The printer's front door needs its frame. It shuts flush in a 1.5 mm steel wall and carries a 4 mm clear pane on its inner face; the pane will be cut to suit your frame.

Datum: middle of the opening's width, at its lowest edge; y toward the hinges, z up. Corners of the opening in mm: (250, 16), (250, 345), (234, 361), (−234, 361), (−250, 345), (−250, 72), (−234, 56), (−97, 56), (−31, 0), (234, 0).

Two butt hinges on the outer face have their pin at y = 249.25, centred at z = 68 and 293. Each leaf has two M3 holes, 7 from the pin and ±13 in height. A bow handle takes M3 screws at y = −218, z = 160 and 256. Two 10 mm magnets pull on the leaf at y = −240, z = 196 and 220. An earth strap with an M4 lug ends near (236, 228).

Pull at the handle is 10 N; inside it is 70 °C. 400 a year.

Magnets have to hold it and a strap has to earth it, so the frame is steel. At 1.5 mm it matches the wall and shuts flush. It is a flat laser-cut ring with powder coat; the stepped outline costs nothing extra on the laser.

The outline follows the opening with a 1.5 mm gap all round, and the hinge pin lies in the middle of that gap. The ring is as wide as its fittings need: 63.5 mm on the handle side for magnets, handle and pane screws, 42.5 mm on the hinge side, about 25 mm above and below, and 14 mm at its narrowest, along the slant, which leaves the largest view.

Hinge screws in thin sheet would strip, so their four holes are 4.2 mm for clinch nuts, and a 4 mm hole takes the earth stud. Nine 3.4 mm holes spread the pane's screws round the window, so that the pane stiffens the thin ring.

CAD program (CadQuery, mm):

```python
"""Door leaf.

x runs toward the hinges and y up; y = 212 is the opening's lowest edge. The outer face lies on z = 0.
"""

import cadquery as cq

SHEET = 1.5
CLEAR = {2: 2.4, 3: 3.4, 4: 4.5, 5: 5.5}
CLINCH = {3: 4.2, 4: 5.4}  # holes for self-clinching nuts
SIDES = (-1, 1)  # lower and upper hole of a pair
HINGE_HOLE_X = 7
HINGE_HOLE_Y = 13
HANDLE_SPAN = 96
DOOR_Y, DOOR_TOP, DOOR_GAP = 250, 573, 1.5
DOOR_OPENING = [(DOOR_Y, 228), (DOOR_Y, DOOR_TOP - 16), (DOOR_Y - 16, DOOR_TOP), (16 - DOOR_Y, DOOR_TOP), (-DOOR_Y, DOOR_TOP - 16), (-DOOR_Y, 284), (16 - DOOR_Y, 268), (-97, 268), (-31, 212), (DOOR_Y - 16, 212)]
DOOR_WINDOW = [(206, 248), (206, 536), (196, 546), (-175, 546), (-185, 536), (-185, 304), (-175, 294), (-102, 294), (-38, 238), (196, 238)]
DOOR_SCREWS = [(214, 300), (214, 484), (120, 554), (-100, 554), (-193, 484), (-193, 330), (-135, 286), (10, 230), (150, 230)]
DOOR_HINGE_Y, DOOR_HINGE_Z = DOOR_Y - DOOR_GAP / 2, (280, 505)
CATCH_Z = 420
DOOR_HANDLE_Y = -218
DOOR_EARTH = (236, 440)

handle_holes = [(DOOR_HANDLE_Y, CATCH_Z + j * HANDLE_SPAN / 2) for j in SIDES]
hinge_holes = [(DOOR_HINGE_Y - HINGE_HOLE_X, z + j * HINGE_HOLE_Y) for z in DOOR_HINGE_Z for j in SIDES]

leaf = (
    cq.Workplane("XY")
    .polyline(DOOR_OPENING)
    .close()
    .offset2D(-DOOR_GAP, "intersection")
    .extrude(SHEET)
)
leaf = leaf.polyline(DOOR_WINDOW).close().cutThruAll()
leaf = leaf.pushPoints(DOOR_SCREWS + handle_holes).circle(CLEAR[3] / 2).cutThruAll()
leaf = leaf.pushPoints(hinge_holes).circle(CLINCH[3] / 2).cutThruAll()
leaf = leaf.pushPoints([DOOR_EARTH]).circle(4 / 2).cutThruAll()

result = leaf
```
